This elbow is the last piece of a battery pack's gas vent. It takes a hose from above and offers a level spigot to a tube in the car's body. Sizes are from the spigot's axis and from the face of two cast bosses on the pack's end wall.

- Bosses: M4 threads, 13 mm from the axis toward the pack's middle, 26 and 40 mm above it.
- Behind the bosses' face, an air duct's flange begins 4 mm back. It reaches 11 mm above the axis and overlaps the spigot's line.
- Hose: 15 mm bore. It comes straight down, 24 mm in front of the face, and ends 13 mm above the axis.
- Body tube: goes over a 20 mm spigot, covering its last 25 mm. The tip is 116 mm in front of the face.
- Gas: about 0.1 bar, with at least 120 mm² throughout.
- -30 to 50 °C.
- 200,000 a year.

The duct's flange blocks the wall directly behind the spigot, so the elbow can't be screwed on at its own height. An ear 5 mm thick rises from its rear end to the two bosses above the flange. The spigot's tip is 111 mm from that ear and takes the push of the body tube, so I chose glass-filled PA6 for its stiffness.

The spigot is 20 mm across, with a 21 mm bead at its tip that holds the tube. Behind it the body grows to 23 mm, which gives the tube a shoulder to stop at. The hose goes on a 16 mm nipple and is stretched by 1 mm, so it seals.

Slides form both bores, which therefore taper. The long one narrows from 17 to 13.6 mm. The nipple's is 12.5 mm at its narrowest, and 12.5² x 0.785 = 123 mm² still meets the limit.

Past the nipple the body carries no gas. It is hollowed from behind, so that no thick lump shrinks and sinks there.

The part in build123d (millimetres):

```python
"""Vent outlet. The origin is where the axes of spigot and nipple cross: x runs toward the pack, y toward its middle, z up.
The bosses' face is at x = 24. MANIFOLD_X, OUTLET_Y and OUTLET_Z are the origin's place in the pack."""

import math
from itertools import pairwise
from build123d import *

DRAFT = 1
M4_CLEAR = 4.5
BARB = 0.5
ORIGIN = [(0, 0)]
X = (1, 0, 0)
CUT = Mode.SUBTRACT
MANIFOLD_X = -307
SPOUT_D = 16
SPOUT_BORE = 13
OUTLET_Y, OUTLET_Z, OUTLET_D, OUTLET_TIP, OUTLET_NOSE = -143, 14, 23, -399, (20, 27)
OUTLET_HEEL, NIPPLE_TOP, OUTLET_EAR_T = -283, OUTLET_D / 2 + 14, 5
OUTLET_SCREWS = [(-130, 40), (-130, 54)]  # y, z


def spans(points):
    """The straights and arcs of a closed outline of corners (u, v) or (u, v, radius): control points and weights."""
    corners = []
    for before, here, after in zip([points[-1], *points], points, [*points[1:], points[0]]):
        p = Vector(here[:2])
        a, b = (Vector(before[:2]) - p).normalized(), (Vector(after[:2]) - p).normalized()
        half = math.radians(a.get_angle(b)) / 2
        back = here[2] / math.tan(half) if len(here) > 2 else 0
        corners.append(([p + a * back, p, p + b * back], [1, math.sin(half), 1], back))
    out = []
    for (arc, weights, back), (following, _, _) in pairwise([*corners, corners[0]]):
        out += [(arc, weights)] * bool(back) + [([arc[2], following[0]], [1, 1])]
    return out


def curve(controls, plane=Plane.XY):
    p = [plane.from_local_coords(c) for c in controls]
    return Edge.make_line(*p) if len(p) == 2 else Edge.make_tangent_arc(p[0], p[1] - p[0], p[2])


def clockwise(points):
    return sum(a[0] * b[1] - a[1] * b[0] for a, b in pairwise([*points, points[0]])) < 0


def outline(points, plane=Plane.XY):
    """A sketch through corners (u, v) or (u, v, radius), facing as its plane does."""
    return Face(Wire([curve(controls, plane) for controls, _ in spans(points[::-1] if clockwise(points) else points)]))


def at_x(x):
    return Plane.YZ.offset(x)


def circles(plane, places, diameter):
    with BuildSketch(plane) as sketch:
        with Locations(*[p[:2] for p in places]):
            Circle(diameter / 2)
    return sketch.sketch


def outlet_bores():
    tip = OUTLET_TIP - MANIFOLD_X
    return [Solid.make_cone(8.5, 6.8, SPOUT_D / 2 - tip, at_x(tip)), Solid.make_cone(SPOUT_BORE / 2 - 0.25, SPOUT_BORE / 2, NIPPLE_TOP)]


def outlet_heel():
    """The hollow behind the end of the bore"""
    floor = SPOUT_D / 2 + 2.5
    return Solid.make_cone(6.8, 7.4, OUTLET_HEEL - MANIFOLD_X - floor, at_x(floor))


def outlet_ear_back():
    return Plane((OUTLET_HEEL - MANIFOLD_X - OUTLET_EAR_T, OUTLET_D / 2 - 2, 0), z_dir=X).rotated((0, 0, -DRAFT))


tip, heel, (nose, length), body = OUTLET_TIP - MANIFOLD_X, OUTLET_HEEL - MANIFOLD_X, OUTLET_NOSE, OUTLET_D / 2
screws = [(y - OUTLET_Y, z - OUTLET_Z) for y, z in OUTLET_SCREWS]
(y, low), (_, high), land, bead = *screws, 6, nose / 2 + BARB
with BuildPart() as outlet:
    revolve(outline([(tip, 0), (tip, bead, 1), (tip + 7, bead), (tip + 8, nose / 2), (tip + length, nose / 2), (tip + length + 1, body), (tip / 2, body),
                     (heel, body - 1), (heel, 0)]), Axis.X)
    extrude(circles(Plane.XY, ORIGIN, SPOUT_D), NIPPLE_TOP)
    fillet(outlet.edges().sort_by(Axis.Z)[-1], 0.8)
    # The ear by which it is screwed to the two bosses
    ear = [(0, 0), (body - 2, 0), (y + land, low - land, 8), (y + land, high + land, 5), (y - land, high + land, 5), (0, body + 1)]
    with BuildPart():
        extrude(outline(ear, at_x(heel)), -OUTLET_EAR_T - 1)
        extrude(circles(at_x(heel), screws, M4_CLEAR), -OUTLET_EAR_T - 1, mode=CUT)
        split(bisect_by=outlet_ear_back())
    add([*outlet_bores(), outlet_heel()], mode=CUT)

result = outlet.part
```
